Low in the middle of a cart-carrying warehouse robot sits an open-ended body for battery and electronics. Design that body; 150 a year. Heights are from the floor, x runs lengthwise and y across, both from the robot's middle.

- Two bulkheads, 10 thick and 334 wide, fill x = 163 to 173 at both ends. They have M5 threads in their side edges at heights 58 and 228, and in the lower edge at y = ±100. Each passes up to 1.2 kN from its axle in any level direction, and when driving sideways also 370 N m about the vertical.
- A 16 kg battery, 250 wide in x, slides in from the right and must meet no step.
- Right side: a screwed door, 318 wide, up to height 238.
- Left side: a hatch, 228 wide at height 195 and 184 at 115; below it a charging socket 20 by 42, centred at 72.5, with M4 screws 53 apart.
- Four M6 pillars stand at x = ±133.5, y = ±138.5.
- Room: rocking axles at x = ±194, covers at y = ±177, a deck at 250; 25 clear of the floor.

The body has to tie two bulkheads together, carry a battery and open on both sides. One U of 3 mm sheet does this with two bends and no welds. 5052 takes the 4 mm inside radius; 6061-T6 would be likely to crack there.

The U is 340 wide outside, so the 334 mm bulkheads fit between its walls, and runs from 30 to 250 high. At 384 long it ends 2 mm short of the axles. Six M5 screws hold each bulkhead. The 370 N m loads each side wall with 1.1 kN, or about 550 N on each of its two screws. The wall holes are 6 mm, which gives the bent walls some play.

The openings are laser-cut in the flat. The doorway, 284 wide, runs down through the bend to the floor, so no lip stands in the battery's way. A 20 mm strip of wall remains above it, and the screwed door stiffens that side again. Eight drilled 5.4 mm holes beside the doorway take self-clinching M4 nuts, as 3 mm of aluminium is thin for threads that are used at every battery change.

The model, in build123d:

```python
"""Tub."""

import math
from typing import NamedTuple
from build123d import *

PLATE_T = 10
TUB_L, TUB_W, TUB_BOTTOM, TUB_T, TUB_BEND = 384, 340, 30, 3, 4
TUB_SCREW_ZS = (58, 228)
BULKHEAD_X, FLOOR_SCREW_Y = 163, 100
DOORWAY_W = 284
DOORWAY_TOP = 230
DOOR_SCREW_X = 151
DOOR_SCREW_ZS = (48, 104, 160, 216)
CLINCH_D = 5.4
FLOOR_Z = TUB_BOTTOM + TUB_T
BULKHEAD_Y = TUB_W / 2 - TUB_T
HATCH_TOP, HATCH_BOTTOM, HATCH_TOP_W, HATCH_BOTTOM_W, HATCH_R, HATCH_GAP = 195, 115, 228, 184, 14, 3
SOCKET_Z, SOCKET_W, SOCKET_H, SOCKET_PITCH = 72.5, 20, 42, 53
PILLAR_AT = (133.5, 138.5)
DECK_Z = 250
LEAD_IN = 0.5
PITCH = {3: 0.5, 4: 0.7, 5: 0.8, 6: 1, 8: 1.25, 10: 1.5}
CLEARANCE = {3: 3.4, 4: 4.5, 5: 5.5, 6: 6.6, 8: 9, 10: 11}
DOWN = (0, 0, -1)
CORNERS = [(-1, -1), (-1, 1), (1, -1), (1, 1)]


def four(x, y, centre=(0, 0)):
    return [(centre[0] + sx * x, centre[1] + sy * y) for sx, sy in CORNERS]


def facing(point, out):
    return Location(Plane(point, z_dir=out))


class Holes(NamedTuple):
    """A row of a hole table. kind: clear, sunk or tapped (d is the screw's size), drilled or reamed (d is the hole's)."""

    kind: str
    d: float
    at: list
    depth: float
    along: tuple = DOWN
    blind: bool = False
    fine: float = 0

    @property
    def pitch(self):
        return self.fine or PITCH[self.d]

    @property
    def drill(self):
        return {"clear": lambda: CLEARANCE[self.d], "sunk": lambda: CLEARANCE[self.d], "tapped": lambda: round(self.d - self.pitch + 0.01, 1), "reamed": lambda: self.d - 0.2, "drilled": lambda: self.d}[self.kind]()

    @property
    def drilled_depth(self):
        return self.depth + (2 * self.pitch if self.kind == "tapped" else 0.5 if self.kind == "reamed" else 0)

    def seats(self, *places):
        return [place * facing(p, -Vector(self.along)) for place in places or [Location()] for p in self.at]

    def section(self):
        r, core = (self.d if self.kind in ("tapped", "reamed") else self.drill) / 2, self.drill / 2
        mouth = [(1.12 * self.d, 0), (r, r - 1.12 * self.d)] if self.kind == "sunk" else [(r, 0)]
        below = [(core, -self.depth), (core, -self.drilled_depth)] if core < r else []
        end = [*below, (0, -self.drilled_depth - 0.6 * core)] if self.blind else [(0, -self.depth)]
        return section([(0, 0), *mouth, (r, -self.depth), *end], 0)


def section(points, lead=LEAD_IN, sharp=()):
    """The half section (r, z) of a round piece, with a lead-in chamfer on each square outside corner."""
    turn = math.copysign(1, sum(a[0] * b[1] - b[0] * a[1] for a, b in zip(points, points[1:] + points[:1])))
    outline = []
    for k, p in enumerate(points):
        before, here, after = Vector(points[k - 1]), Vector(p), Vector(points[(k + 1) % len(points)])
        a, b = (here - before).normalized(), (after - here).normalized()
        if lead and p[0] and p not in sharp and a.cross(b).Z * turn > 0.99 and min((here - before).length, (after - here).length) > 2 * lead + 0.3:
            outline += [here - a * lead, here + b * lead]
        else:
            outline.append(here)
    with BuildSketch(Plane.XZ) as half:
        with BuildLine():
            Polyline(*outline, close=True)
        make_face()
    return half.sketch


def drill(*table):
    """Cuts the rows of a hole table into the piece that is being built."""
    for row in table:
        cutter = Solid.revolve(row.section().face(), 360, Axis.Z)
        add([seat * cutter for seat in row.seats()], mode=Mode.SUBTRACT)


DOOR_XZ = [(s * DOOR_SCREW_X, z) for s in (-1, 1) for z in DOOR_SCREW_ZS]
DOOR_NUT_HOLES = Holes("drilled", CLINCH_D, [(x, TUB_W / 2, z) for x, z in DOOR_XZ], TUB_T, (0, -1, 0))


def trapezoid(top, bottom, top_w, bottom_w, grow, radii):
    """An upright trapezoid, grown all round, with the radii of its lower and upper corners."""
    slant = (top_w - bottom_w) / 2 / (top - bottom)
    side = grow * math.hypot(1, slant)
    high, low = top_w / 2 + side + grow * slant, bottom_w / 2 + side - grow * slant
    with BuildSketch() as shape:
        Polygon((-low, bottom - grow), (low, bottom - grow), (high, top + grow), (-high, top + grow), align=None)
        fillet(shape.vertices().group_by(Axis.Y)[0], max(radii[0] + grow, 2))
        fillet(shape.vertices().group_by(Axis.Y)[-1], max(radii[1] + grow, 2))
    return shape.sketch


def hatch_outline(grow):
    return trapezoid(HATCH_TOP, HATCH_BOTTOM, HATCH_TOP_W, HATCH_BOTTOM_W, grow, (HATCH_R, 3))


def strip(points, t, bend):
    """The section of bent sheet, from the corners of its middle line."""
    with BuildSketch() as shape:
        with BuildLine():
            FilletPolyline(*points, radius=bend + t / 2)
            offset(amount=t / 2, side=Side.BOTH, kind=Kind.INTERSECTION)
        make_face()
        for end, before in ((points[0], points[1]), (points[-1], points[-2])):  # square ends
            way = Vector(end) - Vector(before)
            with Locations(Location(end, math.degrees(math.atan2(way.Y, way.X)))):
                Rectangle(t, 2 * t, align=(Align.MIN, Align.CENTER), mode=Mode.SUBTRACT)
    return shape.sketch


TUB_SCREW_X = BULKHEAD_X + PLATE_T / 2


def socket_cuts():
    with BuildSketch() as cuts:
        with Locations((0, SOCKET_Z)):
            RectangleRounded(SOCKET_W + 0.6, SOCKET_H + 0.6, 2)
            with GridLocations(0, SOCKET_PITCH, 1, 2):
                Circle(CLEARANCE[4] / 2)
    return cuts.sketch


def tub_wall_cuts(side, sill=0):
    """The left wall (-1) has the hatch and the socket; the right one has the doorway, open down to the sill."""
    with BuildSketch() as cuts:
        if side < 0:
            add([hatch_outline(HATCH_GAP / 2), socket_cuts()])
        else:
            with Locations((0, sill)):
                Rectangle(DOORWAY_W, DOORWAY_TOP - sill, align=(Align.CENTER, Align.MIN))
            fillet(cuts.vertices().group_by(Axis.Y)[-1], 8)
        with Locations([(s * TUB_SCREW_X, z) for s in (-1, 1) for z in TUB_SCREW_ZS]):
            Circle(3)
    return cuts.sketch


def tub_floor_cuts():
    with BuildSketch() as cuts:
        with Locations(four(TUB_SCREW_X, FLOOR_SCREW_Y)):
            Circle(CLEARANCE[5] / 2)
        with Locations(four(*PILLAR_AT)):
            Circle(CLEARANCE[6] / 2)
    return cuts.sketch


y, z = (TUB_W - TUB_T) / 2, TUB_BOTTOM + TUB_T / 2
with BuildPart() as tub:
    extrude(Plane.YZ * strip([(-y, DECK_Z), (-y, z), (y, z), (y, DECK_Z)], TUB_T, TUB_BEND), TUB_L / 2, both=True)
    for side in (-1, 1):
        extrude(Plane.XZ.offset(-side * (BULKHEAD_Y - TUB_BEND)) * tub_wall_cuts(side), TUB_W, dir=(0, side, 0), mode=Mode.SUBTRACT)
    extrude(tub_floor_cuts(), FLOOR_Z, mode=Mode.SUBTRACT)
    drill(DOOR_NUT_HOLES)

result = tub.part
```
